This is the fixed iron of a three-phase, four-pole induction motor for a 30,000 rpm spindle.

- Rotor: 55.4 mm across, 140 mm of active length, with a 0.3 mm radial air gap.
- Outside: shrunk into a water-cooled sleeve of 90 mm bore, with 0.05 mm of interference.
- Winding: 32 turns a phase at 28 A continuous. Its heads must stay inside 84 mm diameter.
- Peak flux density in the gap: 0.84 T at 333 Hz, falling to 0.41 T at 1,000 Hz.
- Heat leaves only through the outside.
- 600 cores a year.

Iron loss at 1,000 Hz calls for thin sheet, so the core is a bonded stack of 0.2 mm NO20, 700 sheets long. At 600 cores that is 420,000 sheets a year, which suits a stamping die. The outside is ground to 90.05 mm after bonding, for the shrink fit.

Twenty-four slots give two per pole and phase. Each phase has 64 conductors in 8 slots, so 8 in each. A slot has 43 mm²; at 45% fill that is 2.4 mm² a conductor and 11.5 A/mm², which relies on the water cooling.

The slots widen from 4 to 6.2 mm outward, which keeps the teeth an even 3.6 mm. At 0.84 T in the gap the teeth carry 0.84 × 7.33 / 3.6 = 1.7 T. The 7.5 mm ring behind them carries about 1.6 T. Wires enter through 2 mm mouths.

CAD program (CadQuery, mm):

```python
"""Stator core."""

import cadquery as cq

LARGE_SHRINK = 0.05
CORE_L = 140
STATOR_D = 90
STATOR_BORE = 56
SLOTS, SLOT_FROM, SLOT_TO, SLOT_NARROW, SLOT_WIDE, SLOT_MOUTH = 24, 29, 37.5, 4, 6.2, 2

stock = 0

mouth = cq.Workplane("XY").center(STATOR_BORE / 2, 0).rect(3, SLOT_MOUTH).extrude(CORE_L)
slot = (
    cq.Workplane("XY")
    .polyline([
        (SLOT_FROM, -SLOT_NARROW / 2), (SLOT_TO, -SLOT_WIDE / 2),
        (SLOT_TO, SLOT_WIDE / 2), (SLOT_FROM, SLOT_NARROW / 2),
    ])
    .close()
    .extrude(CORE_L)
    .union(mouth)
)
slots = (
    cq.Workplane("XY")
    .polarArray(0, 0, 360, SLOTS)
    .eachpoint(lambda loc: slot.val().moved(loc))
    .combine()
)

result = (
    cq.Workplane("XY")
    .circle((STATOR_D + LARGE_SHRINK) / 2 + stock)
    .circle(STATOR_BORE / 2)
    .extrude(CORE_L)
    .cut(slots)
)
```
